- Purpose: the fixed pin on which a sprung wheel arm of a tracked carrier swings through up to 20 degrees.
- Datum: the track's middle plane; distances along the pin, outward positive.
- Two frame plates hold it, from 30 to 35 mm on each side of the datum, bored 25 H8.
- Two bronze bushes in the arm turn on it, bore 25 mm, from 7 to 29.5 mm on each side. They need grease from the outer end, through an M6 nipple.
- A 5 mm keeper plate lies on the outer frame plate, from 35 to 40 mm, with its edge 8.5 mm from the pin's axis. It must stop the pin turning or sliding.
- Full bump: 8.4 kN across the pin. Laden skid turn: 3.1 kN and a tilting couple of 445 N m.
- Wet grit. The pin is drawn outward for repairs.
- 1,000 a year.

The skid turn sets the strength. Its couple over the 65 mm between plate centres gives 6.9 kN at each plate, and the direct load adds 1.5. That 8.4 kN acts 14 mm from the bush's middle: 120 N m, or 78 MPa in a 25 mm pin. I turn it from 42CrMo4, which also resists wear in the bushes better than mild steel.

It is 24.95 mm in diameter, so it slides out of plates and bushes, and 82 mm long: 2 mm proud inside and 10 mm outside, where the keeper sits.

A slot 5.2 mm wide and 4 mm deep takes the keeper's edge. It lies outside the plate, where the pin carries no load.

Grease enters an M6 thread and runs down a 5 mm hole. It leaves through one 3 mm cross hole at the middle, in the 14 mm gap between the bushes, and so reaches both.

The part in CadQuery (millimetres):

```python
"""Pivot pin. Greased through its middle; the keeper lies in the slot on +Y."""

import math
import cadquery as cq

PIVOT_D, PIVOT_PLAY, PIN_IN, PIN_OUT = 25, 0.05, 37, 45
GREASE_THREAD, GREASE_WAY, GREASE_TAP, GREASE_CROSS = 6, 5, 9, 3
KEEPER_T = 5
KEEPER_BITE = 4
KEEPER_PLAY = 0.1
FRAME_T = 5
FRAME_V = 30
FRAME_OUT = FRAME_V + FRAME_T


def drilled(diameter, mouth, floor):
    """Points for the end of a blind hole along Z, from the drill's 140 degree point to the full diameter at the floor."""
    point = math.copysign(diameter / 2 * math.tan(math.radians(20)), floor - mouth)
    return (0, floor + point), (diameter / 2, floor)


diameter = PIVOT_D - PIVOT_PLAY
pin = (
    cq.Workplane("XZ")
    .polyline([
        (0, -PIN_IN),
        (diameter / 2 - 1, -PIN_IN), (diameter / 2, -PIN_IN + 1),
        (diameter / 2, PIN_OUT - 1), (diameter / 2 - 1, PIN_OUT),
        (GREASE_THREAD / 2, PIN_OUT), (GREASE_THREAD / 2, PIN_OUT - GREASE_TAP),
        (GREASE_WAY / 2, PIN_OUT - GREASE_TAP),
        *drilled(GREASE_WAY, PIN_OUT, -GREASE_CROSS)[::-1],
    ])
    .close()
    .revolve(360, (0, 0), (0, 1))
)

keeper_slot = (
    cq.Workplane("XY", origin=(0, PIVOT_D / 2 - KEEPER_BITE, FRAME_OUT - KEEPER_PLAY))
    .box(PIVOT_D, PIVOT_D / 2 + KEEPER_BITE, KEEPER_T + 2 * KEEPER_PLAY, centered=(True, False, False))
)
grease_cross = cq.Workplane("XZ").circle(GREASE_CROSS / 2).extrude(-PIVOT_D)

result = pin.cut(keeper_slot).cut(grease_cross)
```
